Requirements for the bush carrier in a hinge of a palletizer's swinging arm:

- It sits inside the end of a steel tube with a 47.55 mm bore, flush with the end face, and stays there for good.
- It holds a sintered bronze bush, 24 mm outside, pressed in from the outer side. The bush's body is 10 mm long under a 28 mm flange, which bears on the carrier's face.
- The bushes at both ends of the tube run on one 20 mm spindle and must line up.
- Radial load up to 1.7 kN, swinging through 21 degrees with every layer.
- The bush must be replaceable.

120 are needed a year.

A disc is enough. I laser cut it from 12.7 mm S235 plate, so the bush's 10 mm body is supported over its whole length, with 2.7 mm to spare.

The disc is 47.15 mm across. That leaves 0.4 mm in the tube's bore, so it drops in by hand and is welded round, flush with the end face where the flange bears. The ring between bush and tube is 11.6 mm wide, stiff enough to keep the seat round under 1.7 kN.

Welding pulls the disc, and a hole finished beforehand would no longer line up with the one at the other end. So the 24 mm seat is drilled and reamed after welding, both ends on one axis. The bush is only pressed in; a worn one can be driven out and replaced.

The model, in CadQuery:

```python
"""Tube plug."""

import cadquery as cq

T13 = 12.7
INCH = 25.4
BUSH_D = 24
ARM_TUBE = (2.25 * INCH, 4.8)

result = (
    cq.Workplane("XY")
    .circle((ARM_TUBE[0] - 2 * ARM_TUBE[1] - 0.4) / 2)
    .circle(BUSH_D / 2)
    .extrude(-T13)
)
```
